- Closes the back of a robot's turret and carries an emergency stop button. Two screws, reached from behind, must free it.
- Measured from the pan axis and the floor.
- Front cover: joint plane from 21 mm behind at z 490 to 6 mm ahead at z 686, with 1.4 mm for foam. Its M4 inserts face rearward at x ±120, z 549, 40 mm behind the axis.
- Body: flat at z 499, then falling at 19.5° from 140 mm behind, and at 24° to either side, from x ±112 there to x ±120 at the front cover. A 5 mm foam strip lies on it.
- A slot in the body, 111 mm wide, runs back from under the turret to a joint 157 mm behind, and must be covered. The tail cover closes that joint from behind, on a foam seal stuck to this part, and comes off first.
- A 66 mm flange turns on the axis; the neck above starts at z 719. Under the flange a fixed housing ends at z 712 and carries an 88 mm foam ring, which the roof's underside presses at z 713.
- With the head tilted fully up, its tail hangs down to z 641, about 23 mm behind the button. A second stop button, in the robot's tail, is never covered.
- Button: 22 mm neck, near z 640, struck with 100 N.
- Outdoors. 150 a year, without a mould.

Printing suits this number, and ASA suits the sun. The shell is 3 mm thick and printed upright.

The back leans forward by 13° and has a 22.4 mm hole for the button at z 640. Taken as a clamped disc 180 mm across, loaded over 30 mm, the wall sees about 13 MPa from a 100 N blow, and up to twice that at the hole's edge. Across the printed layers that has to be tested. With the head fully up, the 23 mm behind the button are too little for a palm, and the button in the robot's tail has to serve.

An apron covers the slot in the body. It is 121 mm wide, 5 mm more than the slot on each side, so it lands on the foam. At its end a lip 3 mm thick turns down into the slot, as the front edge of the joint. The seal is stuck to it, and the tail cover closes on that.

The screws sit at the bottom of 9 mm pockets in the flanks, so a straight driver reaches them. Each pocket has a 14 mm boss, which leaves 13 mm of plastic under the screw head and bears on the front cover's lug. In the roof, the rear part of a 74 mm hole, with a 2 mm collar, clears the flange and turns water away.

The model, in FreeCAD:

```python
"""Turret rear. The front is -y and the floor is z = 0; the pan axis stands at y = 50."""

import FreeCAD as App
import Part
from FreeCAD import Vector

PAN_Y = 50
CLEAR = {3: 3.4, 4: 4.5, 5: 5.5, 6: 6.6}


def pair(x, y):
    return [(x, y), (-x, y)]


def flip(p):
    return (-p[0], p[1], p[2])


def across(a, b):
    return (a, b, flip(a if a[0] else b))


def level(z):
    return ((0, 0, z), (1, 0, z), (0, 1, z))


def station(y):
    return ((0, y, 0), (1, y, 0), (0, y, 1))


def beam(x):
    return ((x, 0, 0), (x, 1, 0), (x, 0, 1))


def facet(corners, inside):
    """A point on the facet, and its normal, which points away from inside."""
    a, b, c = [Vector(*p) for p in corners]
    normal = (b - a).cross(c - a)
    normal.normalize()
    if normal.dot(a - Vector(*inside)) < 0:
        normal = normal * -1
    return a, normal


WALL = 3  # printed shells
SKIN = 3
SKIRT_Z = 292
TOP_Z = 499
IN_BODY = (0, 0, 400)
UPPER = (221, -50, 457)
HIP = (112, 190, TOP_Z)
REAR_TOP = (191, 300, 460)
ROOF = across(REAR_TOP, HIP)
SHOULDER = (UPPER, REAR_TOP, HIP)
THROAT_X = 55.5  # half the width of the slot in the body
TAIL_SEAM, SEAM_GAP = facet(across((1, 205, TOP_Z), (1, 288, SKIRT_Z)), IN_BODY), 1.5  # the tail comes off behind it
TURRET_Z, IN_TURRET, ROOF_HOLE = 716, (0, 0, 600), 74
T_CORNER, T_WIDE, T_REAR = (108, -152, 497), (145, 71, 490), (112, 172, 497)
T_TEMPLE, T_SHOULDER, T_NAPE, COLLAR = (88, -153, 680), (120, 44, 686), (92, 120, TURRET_Z), (46, -38, 706)
T_SIDE, T_FLANK, T_BACK, T_SEAM = (T_CORNER, T_WIDE, T_SHOULDER), (T_WIDE, T_SHOULDER, T_REAR), across(T_REAR, T_NAPE), across(T_WIDE, T_SHOULDER)
TOWER = [T_SIDE, T_FLANK, T_BACK, (COLLAR, T_SHOULDER, T_TEMPLE), level(TURRET_Z)]
COLLAR_SIDES = [T_FLANK, T_BACK, station(COLLAR[1]), (COLLAR, T_SHOULDER, (45, -38, 737))]
STOP_D = 22
STOP_Z = 640
POCKET_SCREWS, POCKET_D, POCKET_SEAT = pair(120, 549), 9, 103  # the oval pockets in the flanks hold the screws of the rear half
FOOT_GAP, FOOT_SEAL, COLLAR_H = 3.5, 5, 2  # the wall stands on a foam strip, and a collar keeps rain out of the pan joint
STRIP_GAP = 1.4
LEG_W = 80
BRACE_Y = PAN_Y + LEG_W / 2
SEAM = facet(T_SEAM, IN_TURRET)


def beyond(point, normal, offset=0):
    """All that lies on the normal's side of a plane, moved along the normal by offset."""
    space = Part.makeBox(5000, 5000, 5000, Vector(-2500, -2500, 0))
    space.Placement = App.Placement(point + normal * offset, App.Rotation(Vector(0, 0, 1), normal))
    return space


def faceted(facets, inside, wall=0, ends=()):
    """The solid within the facets and their mirror images. With a wall it is the room inside."""
    form = Part.makeBox(1500, 1500, 1500, Vector(*inside) - Vector(750, 750, 750))
    for corners, inset in [*((f, wall) for f in facets), *((f, 0) for f in ends)]:
        point, normal = facet(corners, inside)
        form = form.cut(beyond(point, normal, -inset))
        if abs(normal.x) > 1e-6:
            form = form.cut(beyond(Vector(*flip(point)), Vector(*flip(normal)), -inset))
    return form


def turret_form(wall=0):
    tower = faceted(TOWER, IN_TURRET, wall, [level(450 - wall)])
    collar = faceted([T_SIDE, *COLLAR_SIDES, level(TURRET_Z)], (0, 50, 690), wall, [level(670)])
    return tower.fuse(collar).removeSplitter()


def turret_seat(high=0):
    """The body under the turret, raised by that much."""
    return faceted([level(TOP_Z), SHOULDER, ROOF], IN_BODY, -high)


def apron_form(half, short=0):
    """Over the slot in the body, from the turret's back to the joint with the tail cover."""
    form = faceted([beam(half), station(T_REAR[1] - 20)], (0, 180, TOP_Z))
    return form.cut(beyond(*TAIL_SEAM, -SEAM_GAP / 2 - short))


def turret_shell():
    foot = turret_seat(FOOT_GAP + WALL).cut(faceted(TOWER, IN_TURRET, FOOT_SEAL + 1))  # leaves a foot as wide as the seal
    room = turret_form(WALL).cut(foot)
    shell = turret_form().cut(room).cut(turret_seat(FOOT_GAP))
    shell = shell.fuse(Part.makeCylinder((ROOF_HOLE + 7) / 2, COLLAR_H, Vector(0, PAN_Y, TURRET_Z)))
    return shell.cut(Part.makeCylinder(ROOF_HOLE / 2, COLLAR_H + WALL, Vector(0, PAN_Y, TURRET_Z - WALL)))


cover = turret_shell().common(beyond(*SEAM, STRIP_GAP / 2))

# an apron covers the slot in the body, and its lip carries the joint's seal
apron = apron_form(THROAT_X + FOOT_SEAL).common(turret_seat(FOOT_GAP + WALL))
apron = apron.cut(turret_seat(FOOT_GAP)).cut(faceted(TOWER, IN_TURRET, 1))
lip = apron_form(THROAT_X - 0.5).cut(apron_form(THROAT_X, WALL))
lip = lip.common(turret_seat(FOOT_GAP + 1)).cut(turret_seat(-SKIN))
cover = cover.fuse(apron.fuse(lip).removeSplitter()).removeSplitter()

# bosses round the pockets
along = Vector(0, 1, 0)
within = faceted(TOWER, IN_TURRET, 1)
for x, z in POCKET_SCREWS:
    boss = Part.makeCylinder((POCKET_D + 5) / 2, 60, Vector(x, BRACE_Y, z), along)
    cover = cover.fuse(boss.common(within))
cover = cover.removeSplitter()

for x, z in POCKET_SCREWS:
    cover = cover.cut(Part.makeCylinder(POCKET_D / 2, 60, Vector(x, POCKET_SEAT, z), along))
    cover = cover.cut(Part.makeCylinder(CLEAR[4] / 2, POCKET_SEAT - BRACE_Y, Vector(x, BRACE_Y, z), along))

out = facet(T_BACK, IN_TURRET)[1]
stop_y = T_REAR[1] + (T_NAPE[1] - T_REAR[1]) * (STOP_Z - T_REAR[2]) / (T_NAPE[2] - T_REAR[2])
cover = cover.cut(Part.makeCylinder((STOP_D + 0.4) / 2, WALL + 2, Vector(0, stop_y, STOP_Z) + out, out * -1))

result = cover.removeSplitter()
Part.show(result)
```
